At one end of a beam, a ball screw is driven by a motor lying underneath. Design the housing that holds both. Datum: the screw's axis at the beam's end face.

- Beam: 80 wide, from 19 below to 26 above. M5 threads at (±34, ±13), 4 mm dowels standing 6 out at (±27.5, -14). Its channel, 48 wide and 28 high about the axis, is free for 25 mm inward.
- Screw: two 8 x 22 x 7 angular contact bearings, from 7 inside the face to 7 outside. A cap, 40 x 27, closes them from inside with M3 at (±15.5, ±8.5).
- Motor: axis 36 below, 16 mm pilot, four M3 on a 26 mm circle, body toward the beam.
- Gears: two, 38 mm over the teeth, reaching from 7 to 22 outside the face with their screws. A flat cover closes them.

Net thrust 250 N, up to 900 in an emergency stop. Rain. 12 a year.

The gears need the two axes 36 mm apart and parallel, so the bearing seat and the motor's pilot are bored in one set-up, in one piece milled from 6061 plate.

The case is 24 deep: a 9 mm wall against the beam, then an open room for the gears with 1.5 mm round their teeth. A round lobe of radius 24 follows the lower gear.

A boss reaches 6.4 mm into the beam's channel, so half of the bearing pair sits inside it and the case stays short. A 2 mm shoulder takes outward thrust on a ring from 18 to 22 mm: 900 N on 126 mm² is 7 MPa. The cap takes the inward thrust. It must also clamp the pair, and over a seat 14 mm deep it would not: two rings made for pairing, which may each be 0.25 mm under their 7 mm, would leave up to 0.5 mm of play. So the boss is only 6.4 mm high and the seat's depth is held to 13.4 ± 0.05 mm: the rings stand 0.05 to 0.65 mm proud and the cap bears on them alone.

One dowel has a round hole and the other a 5 mm slot, which takes only the angle. The motor's screw heads are sunk 3.2 mm. Long M5 screws can go through cover and case together. A weep hole at the bottom lets water out.

The part in build123d (millimetres):

```python
"""Gear case."""

import math
from functools import cache
from build123d import *

def grid(a, b, u=0, v=0):
    """Four points, a and b to each side of (u, v)."""
    return [(u + i * a, v + k * b) for i, k in ((1, 1), (-1, 1), (-1, -1), (1, -1))]


def polar(r, angle):
    return r * math.cos(math.radians(angle)), r * math.sin(math.radians(angle))


def ring(d, count, start=0):
    return [polar(d / 2, start + 360 * k / count) for k in range(count)]


PITCH = {2.5: 0.45, 3: 0.5, 4: 0.7, 5: 0.8, 6: 1, 8: 1.25, 12: 1.5, 16: 1.5, 22: 1}
CLEAR = {2.5: 2.9, 3: 3.4, 4: 4.5, 5: 5.5, 6: 6.6}
COUNTERBORE = {3: 6, 4: 8, 5: 9.5, 6: 11}
LEAD_IN, DRILL_POINT, DOWEL_D = 0.5, 140, 4
DOWEL_SLOT = 5  # length of the slot that the second dowel of a pair stands in
MOTOR_SCREWS = ring(26, 4, 45)
BEAM_HALF = 40
BEAM_H = 45
SCREW_Z = 19
BEAM_END_SCREWS, BEAM_DOWELS, DOWEL_SUNK = grid(34, 13), [(-27.5, -14), (27.5, -14)], 6
GEAR_MODULE = 1
GEAR_TEETH = 36
GEAR_Z = 7
GEAR_SPAN = GEAR_MODULE * GEAR_TEETH
GEAR_CASE_T = 24
GEAR_CASE_WALL = 9
GEAR_LOBE_R = 24
THRUST_BOSS = (20, 13.5)
THRUST_L = 6.4  # makes the seat 13.4 deep, held to +/- 0.05: the bearings stand proud of it, so that the cap clamps them
THRUST_SCREWS = grid(15.5, 8.5)
WAYS = {"+X": (1, 0, 0), "-X": (-1, 0, 0), "+Y": (0, 1, 0), "-Y": (0, -1, 0), "+Z": (0, 0, 1), "-Z": (0, 0, -1)}
CUT = Mode.SUBTRACT


def frame(origin, z="+Z", x="+X"):
    return Location(Plane(origin, x_dir=WAYS[x], z_dir=WAYS[z]))


def spots(way, level, points=((0, 0),)):
    """Places on the face that looks toward way; points are (y, z), (x, z) or (x, y)."""
    lay = {"X": lambda u, v: (level, u, v), "Y": lambda u, v: (u, level, v), "Z": lambda u, v: (u, v, level)}[way[1]]
    return [frame(lay(u, v), way, "+Y" if way[1] == "X" else "+X") for u, v in points]


def moved(points, u, v):
    return [(a + u, b + v) for a, b in points]


def outline(corners):
    """A sketch through corners (u, v); a third number rounds the corner or, if negative, chamfers it."""
    points, breaks = [Vector(*c[:2]) for c in corners], []
    for k, corner in enumerate(corners):
        p, size = points[k], corner[2] if len(corner) > 2 else 0
        a, b = (points[k - 1] - p).normalized(), (points[(k + 1) % len(points)] - p).normalized()
        half = math.radians(a.get_angle(b)) / 2
        reach = size / math.tan(half) if size > 0 else -size
        crown = p + (a + b).normalized() * (size / math.sin(half) - size) if size > 0 else None
        breaks.append((p + a * reach, crown, p + b * reach))
    edges = []
    for (start, crown, end), (following, _, _) in zip(breaks, breaks[1:] + breaks[:1]):
        if crown is not None:
            edges.append(Edge.make_three_point_arc(start, crown, end))
        elif (end - start).length > 1e-6:
            edges.append(Edge.make_line(start, end))
        if (following - end).length > 1e-6:
            edges.append(Edge.make_line(end, following))
    return Face(Wire(edges))


def symmetric(half):
    """The outline whose right half is given, from the bottom up."""
    return outline([*half, *((-c[0], *c[1:]) for c in reversed(half))])


def rectangle(u0, u1, v0, v1, corner=0):
    return outline([(u0, v0, corner), (u1, v0, corner), (u1, v1, corner), (u0, v1, corner)])


def centred(a, b, corner=0, u=0, v=0):
    return rectangle(u - a, u + a, v - b, v + b, corner)


def slab(sketch, axis, start, end, mode=Mode.ADD):
    """Extrudes a sketch along an axis; it is drawn in (y, z), (x, z) or (x, y)."""
    plane = {"X": Plane.YZ.offset(start), "Y": Plane.XZ.offset(-start), "Z": Plane.XY.offset(start)}[axis]
    extrude(plane * sketch, end - start, dir=WAYS["+" + axis], mode=mode)


def sunk(places, wall):
    """Cuts a round hole whose wall runs through (radius, depth) at each place."""
    ends = [(0, 0), *wall] + ([(0, wall[-1][1])] if wall[-1][0] else [])
    tool = Solid.revolve(Plane.XZ * outline([(r, -depth) for r, depth in ends]), 360, Axis.Z)
    add([tool.moved(place) for place in places], mode=CUT)


def drilled(places, d, depth):
    sunk(places, [(d / 2, 0), (d / 2, depth)])


def seat(places, d, depth):
    sunk(places, [(d / 2 + LEAD_IN, 0), (d / 2, LEAD_IN), (d / 2, depth)])


def tapped(places, d, depth):
    """A blind thread; the core drill goes three pitches further."""
    core, end = (d - PITCH[d]) / 2, depth + 3 * PITCH[d]
    sunk(places, [(d / 2, 0), (d / 2, depth), (core, depth), (core, end), (0, end + core / math.tan(math.radians(DRILL_POINT / 2)))])


def counterbored(places, d, head, depth, hole=None):
    r = (hole or CLEAR[d]) / 2
    sunk(places, [(COUNTERBORE[d] / 2, 0), (COUNTERBORE[d] / 2, head), (r, head), (r, depth)])


def dowel_seats(dowels, start, end):
    """For two dowels in a row along x: a hole that locates on the first, and a slot that takes only the angle from the second."""
    hole, slot = dowels
    drilled(spots("-Z", start, [hole]), DOWEL_D, end - start)
    slab(centred(DOWEL_SLOT / 2, DOWEL_D / 2, DOWEL_D / 2, *slot), "Z", start, end, CUT)


def gear_case_outline():
    return symmetric([(GEAR_LOBE_R, -GEAR_SPAN - GEAR_LOBE_R, GEAR_LOBE_R), (GEAR_LOBE_R, -SCREW_Z, 5.5), (BEAM_HALF, -SCREW_Z, 1), (BEAM_HALF, BEAM_H - SCREW_Z, 1)])


@cache
def make_gear_case():
    room = GEAR_SPAN / 2 + 2.5
    with BuildPart() as case:
        slab(gear_case_outline(), "Z", 0, GEAR_CASE_T)
        slab(rectangle(-room, room, -GEAR_SPAN - room, room, room), "Z", GEAR_CASE_WALL, GEAR_CASE_T, CUT)
        slab(centred(*THRUST_BOSS, 3), "Z", -THRUST_L, 0)
        seat(spots("-Z", -THRUST_L), 22, THRUST_L + GEAR_Z)
        drilled(spots("-Z", 0), 18, GEAR_CASE_WALL)
        tapped(spots("-Z", -THRUST_L, THRUST_SCREWS), 3, 7)
        dowel_seats(BEAM_DOWELS, 0, DOWEL_SUNK + 1)
        drilled(spots("-Y", -GEAR_SPAN - GEAR_LOBE_R, [(2.5, GEAR_CASE_WALL + 3)]), CLEAR[3], GEAR_LOBE_R - room + 1)  # weep hole
        seat(spots("-Z", 0, [(0, -GEAR_SPAN)]), 16, GEAR_CASE_WALL)
        counterbored(spots("+Z", GEAR_CASE_WALL, moved(MOTOR_SCREWS, 0, -GEAR_SPAN)), 3, 3.2, GEAR_CASE_WALL)
        drilled(spots("+Z", GEAR_CASE_T, BEAM_END_SCREWS), CLEAR[5], GEAR_CASE_T)
    return case.part


result = make_gear_case()
```
